- First of three lengths of a watertight sleeve over a robot fish's jointed tail.
- Datum: nose tip; X aft, Z up.
- Front end: an oval seat on the head from X 171.5 (70.8 wide, 36.5 up, 42 down) to X 199 (68 wide, 37 up, 42 down). A groove 0.6 mm deep runs round it from X 191 to 196. The outside should lie flush with the head, 1 mm above the seat. It must come off for repairs.
- Rear end: the next length begins at X 252, where the sleeve's outline over the hoops is 58 mm wide, 33 up and 39 down. The two are cemented.
- Wire hoops of 1.5 mm support the sleeve from inside every 8.25 mm, from X 206.75.
- The complete sleeve has 180 mm free, about 29 mm half width, and bends up to 87° sideways in swimming, at up to 1.5 Hz.
- Pool water, 11.8 kPa from outside.
- Five a year.

In a bend the outer flank must grow by 1.52 rad × 29 / 180 = 24 %. Plain rubber stretched that far on every stroke would load the drives, so the length comes from folds. A crest lies over each hoop. The valleys are 3 mm deep on the flanks, which gives about 29 %, and only 1.5 mm above and below, where a sideways bend asks little.

The wall is 1 mm of soft CR rubber, 35 Shore A. The hoops bear the water's pressure, so the wall can stay thin.

The front cuff is smooth and fills the seat flush. Over the seat's groove it dips by 0.8 mm. Twine wound there presses it 0.2 mm into the seat and seals it without glue.

At the rear a tongue 7.5 mm long and 0.9 mm thick slips inside the next length and gives the cement a wide lap.

It is moulded round a mandrel. With only six full crests, it can be stretched and peeled off.

The part in FreeCAD (millimetres):

```python
"""Front skin."""

import math
import FreeCAD as App
import Part
from FreeCAD import Vector

HULL = [(0, 1.5, -1.5, 1.5, 2, 2), (5, 6.5, -6.5, 4.5, 2, 2), (14, 12.5, -14.5, 8, 2, 2), (24, 17.5, -23, 11.5, 2, 2),
        (42, 24.5, -34.5, 18, 2, 2.1), (60, 29.5, -39, 24, 2.1, 2.3), (80, 33.5, -41.5, 28.5, 2.2, 2.4),
        (114, 37, -43, 34, 2.2, 2.5), (150, 37, -43, 37, 2.2, 2.5), (199, 35, -43, 38, 2.2, 2.4)]
HEAD_END = HULL[-1][0]
TAIL_X, LINK = 215, 66
TAIL = [HULL[-1], (210, 32, -42, 36.5, 2.2, 2.6), (227, 30, -41, 35, 2.3, 2.8), (282, 28, -37, 31, 2.4, 2.8),
        (316, 26.5, -34, 28.5, 2.6, 2.9), (340, 24.5, -32.5, 27, 2.7, 3), (380, 21, -31, 25, 2.7, 3)]
SKIN_T = 1
PITCH = LINK / 8
RIPPLE, RIPPLE_ABOVE = 3, 1.5  # the valleys are deepest on the flanks, where the skin must unfold
FIRST_CREST = TAIL_X - PITCH
CUFF_X = 171.5
SEAM, LAP, TONGUE_T = TAIL_X + 4.5 * PITCH, 7.5, 0.9
FRONT_BINDING = (191, 196)
BINDING_T = 0.8
BINDING_RAMP = 1
HOOP_X = [FIRST_CREST + k * PITCH for k in range(6)]


def row_at(rows, x):
    """The row at x, on smooth curves that pass through the given rows and never overshoot them."""
    rates = [[(v - u) / (b[0] - a[0]) for u, v in zip(a, b)] for a, b in zip(rows, rows[1:])]
    slopes = [rates[0], *([2 * p * q / (p + q) if p * q > 0 else 0 for p, q in zip(a, b)] for a, b in zip(rates, rates[1:])), rates[-1]]
    k = min(max(sum(r[0] <= x for r in rows) - 1, 0), len(rows) - 2)
    h = rows[k + 1][0] - rows[k][0]
    t = (x - rows[k][0]) / h
    return [(1 + 2 * t) * (1 - t) ** 2 * a + t * (1 - t) ** 2 * h * p + t * t * (3 - 2 * t) * b + t * t * (t - 1) * h * q
            for a, b, p, q in zip(rows[k], rows[k + 1], slopes[k], slopes[k + 1])]


def steps(first, last, count):
    return [first + (last - first) * k / count for k in range(count + 1)]


def spline(points, start, end):
    """The cubic curve that passes one point per unit of its parameter, with the given derivatives at its ends."""
    second, last_but_one = points[0] + start / 3, points[-1] - end / 3
    sums = [p * 12 for p in points[1:-1]]
    sums[0] = sums[0] - second * 3
    sums[-1] = sums[-1] - last_but_one * 3
    count = len(sums)
    diagonal = [7] + [8] * (count - 2) + [7]
    for i in range(1, count):
        factor = 2 / diagonal[i - 1]
        diagonal[i] -= 2 * factor
        sums[i] = sums[i] - sums[i - 1] * factor
    inner = [sums[-1] / diagonal[-1]]
    for i in reversed(range(count - 1)):
        inner.append((sums[i] - inner[-1] * 2) / diagonal[i])
    poles = [points[0], second, *inner[::-1], last_but_one, points[-1]]
    curve = Part.BSplineCurve()
    curve.buildFromPolesMultsKnots(poles, [4] + [1] * count + [4], [float(i) for i in range(count + 2)], False, 3)
    return curve.toShape()


def section(x, half, belly, back, full_above, full_below):
    """The oval across the body at x, widest at z = 0."""
    edges = []
    for high, power in ((back, full_above), (belly, full_below)):
        fine = [Vector(x, half * math.copysign(abs(math.cos(t)) ** (2 / power), math.cos(t)), high * abs(math.sin(t)) ** (2 / power)) for t in steps(0, math.pi, 400)]
        run = [0]
        for a, b in zip(fine, fine[1:]):
            run.append(run[-1] + (b - a).Length)
        points = [Vector(x, half, 0)]
        for s in steps(0, run[-1], 12)[1:-1]:
            i = sum(r <= s for r in run) - 1
            points.append(fine[i] + (fine[i + 1] - fine[i]) * ((s - run[i]) / (run[i + 1] - run[i])))
        points.append(Vector(x, -half, 0))
        ways = [Vector(0, 0, math.copysign(run[-1] / 12, way * high)) for way in (1, -1)]
        edges.append(spline(points, *ways))
    return Part.Wire(edges)


def shrunk(row, by, flanks=0):
    x, half, belly, back, *full = row
    return x, half - by - flanks, belly + by, back - by, *full


def inset(outline, x, wall):
    """The row that lies a wall inside the outline at x, measured square to its slope."""
    row, behind, ahead = outline(x), outline(x - 0.05), outline(x + 0.05)
    return x, *(row[i] - wall * math.copysign(math.hypot(1, (ahead[i] - behind[i]) / 0.1), row[i]) for i in (1, 2, 3)), *row[4:]


def hull_row(x):
    return row_at(HULL, x)


def skin_row(x):
    """The outside of the skin at x: round crests with narrow valleys."""
    row = row_at(TAIL, x)
    valley = abs(math.sin(math.pi * (x - FIRST_CREST) / (PITCH if x > FIRST_CREST else FIRST_CREST - HEAD_END))) ** 2.6
    return shrunk(row, RIPPLE_ABOVE * valley, (RIPPLE - RIPPLE_ABOVE) * valley)


def dipped(first, last, binding, depth):
    """x and depth along a cuff or its seat, which dips under the binding."""
    start, end = binding
    return [(first, 0), (start - BINDING_RAMP, 0), (start, depth), (end, depth), (end + BINDING_RAMP, 0), (last, 0)]


def front_cuff(wall=0):
    """What the skin's front cuff encloses, or what lies a wall inside it."""
    stations = sorted([*dipped(CUFF_X, HEAD_END, FRONT_BINDING, BINDING_T), ((CUFF_X + FRONT_BINDING[0]) / 2, 0)])
    return Part.makeLoft([section(*shrunk(hull_row(x), wall + depth)) for x, depth in stations], True, True)


def fold(first, last, wall=0, gain=0):
    """What the skin encloses over one corrugation or less, or what lies a wall inside it; the wall may gain toward the last."""
    rows = [shrunk(hull_row(x), wall) if x == HEAD_END else inset(skin_row, x, wall + gain * share ** 2) for x, share in zip(steps(first, last, 16), steps(0, 1, 16))]
    return Part.makeLoft([section(*row) for row in rows], True, False, False, 8)


def skin_body(wall=0):
    """The outside of the length, or with the wall its inside, which is its mandrel."""
    stations = [HEAD_END, *HOOP_X, SEAM]
    tongue = TONGUE_T if wall else 0
    folds = [fold(a, b, wall, tongue * (b == SEAM)) for a, b in zip(stations, stations[1:])]
    ends = [fold(SEAM, SEAM + LAP, wall + tongue if wall else SKIN_T), front_cuff(wall)]
    return folds[0].multiFuse(folds[1:] + ends)


result = skin_body().cut(skin_body(SKIN_T))
Part.show(result)
```
